The start button on the crown of a talking, drawing toy for children from three. We need 100,000 a year. Heights are measured from the top of the switch's plunger at rest.

- It works a tactile switch straight below: plunger 3.5 mm across, travel 0.25 mm. The switch body's top is 3.4 mm below the plunger's.
- It comes up through a 27.5 mm hole in the crown. The collar round the hole ends at +4.6 mm, and is 30 mm across there.
- The crown's surface at the hole is at about +9 mm; the button should stand clearly proud of it.
- It goes in from inside the head, before the switch board, and must not come out through the hole.
- A small child may press it anywhere on its face.

With only 0.25 mm of travel, the button can rest directly on the switch and needs no spring or guide of its own. A stem reaches 2 mm down round the plunger in a 3.7 mm socket, so the button stays centred. The stem's tip ends 1.4 mm above the switch body, well beyond the travel.

The cap is 27 mm across and leaves about 0.25 mm all round in the hole. Its domed top reaches +11.5 mm. A flange 29.4 mm across is wider than the hole and sits 0.4 mm under the collar, so the button cannot be pulled out.

It is injection moulded in ABS with a 1.5 mm skin. Two crossed ribs carry a press near the edge to the stem. The stem is cored above the plunger, which reduces the thick spot under the visible face but does not remove it: the stem's wall is still 1.8 mm where it meets the 1.5 mm skin. A slight sink may show there; a fine texture on the dome would hide it. The mould parts under the flange, where the line is hidden.

CAD program (CadQuery, mm):

```python
"""Large button. z = 0 is the top of its flange, 4.2 above the top of the switch's plunger.
large_top, large_seat, stem_z and keys_z are heights over the table, where the plunger's top is at 113."""

import math
import cadquery as cq

draft = 0.5
lead_in = 0.4
large_d, large_top, large_seat = 27, 124.5, 117.2
flange_t = 1.2
stem_z = 111
tact_top = 7
plunger_d = 3.5
keys_z = 106
slope = math.tan(math.radians(draft))


def crown_mid(z, end):
    """The middle of the arc that leaves (0, z) level and falls to end."""
    x, drop = end[0], z - end[1]
    half = math.hypot(x, drop) / 2
    return half, z - half * math.tan(math.atan2(drop, x) / 2)


def turned(points):
    """A solid of revolution about Z, from (radius, height) points."""
    return cq.Workplane("XZ").polyline(points).close().revolve(360, (0, 0, 0), (0, 1, 0))


r, top, skin = large_d / 2, large_top - large_seat, 1.5
outer = (r - 0.1, top - 1.1)
inner = (r - skin - 0.1, top - 1 - skin)

button = (
    cq.Workplane("XZ")
    .moveTo(0, top)
    .threePointArc(crown_mid(top, outer), outer)
    .lineTo(r, 0)
    .lineTo(r + 1.2, 0)
    .lineTo(r + 1.2, -flange_t)
    .lineTo(r - skin + 0.1, -flange_t)
    .lineTo(*inner)
    .threePointArc(crown_mid(top - skin, inner), (0, top - skin))
    .close()
    .revolve(360, (0, 0, 0), (0, 1, 0))
    .edges(cq.selectors.NearestToPointSelector((0, 0, top - 1.1)))
    .fillet(0.7)
)

# the stem, drafted toward its free end
stem_end, stem_root = stem_z - large_seat, top - 1
stem_r = (plunger_d + 2.2) / 2
button = button.union(
    turned([
        (0, stem_end),
        (stem_r, stem_end),
        (stem_r + (stem_root - stem_end) * slope, stem_root),
        (0, stem_root),
    ])
)

# crossed ribs, 1 thick at their free edge
rib_root, rib_end = top - 1.4, 1
rib_h = rib_root - rib_end
grow = 2 * rib_h * slope
for length, width in [(2 * (r - 1), 1), (1, 2 * (r - 1))]:
    rib = (
        cq.Workplane(cq.Plane((0, 0, rib_root), (1, 0, 0), (0, 0, -1)))
        .rect(length + grow, width + grow)
        .extrude(rib_h, taper=draft)
    )
    button = button.union(rib)

# The button rests on the switch's plunger, with 0.2 of play and a cored hole above it; its flange keeps it under the crown.
seat = keys_z + tact_top - large_seat
depth = top - skin - 0.2
hole_r = (plunger_d + 0.2) / 2
core_r = (plunger_d - 1.2) / 2
button = button.cut(
    turned([
        (0, stem_end),
        (hole_r - 0.1 + lead_in, stem_end),
        (hole_r, stem_end + lead_in - 0.1),
        (hole_r, seat),
        (core_r + (depth - seat) * slope, seat),
        (core_r, depth),
        (0, depth),
    ])
)

result = button
```
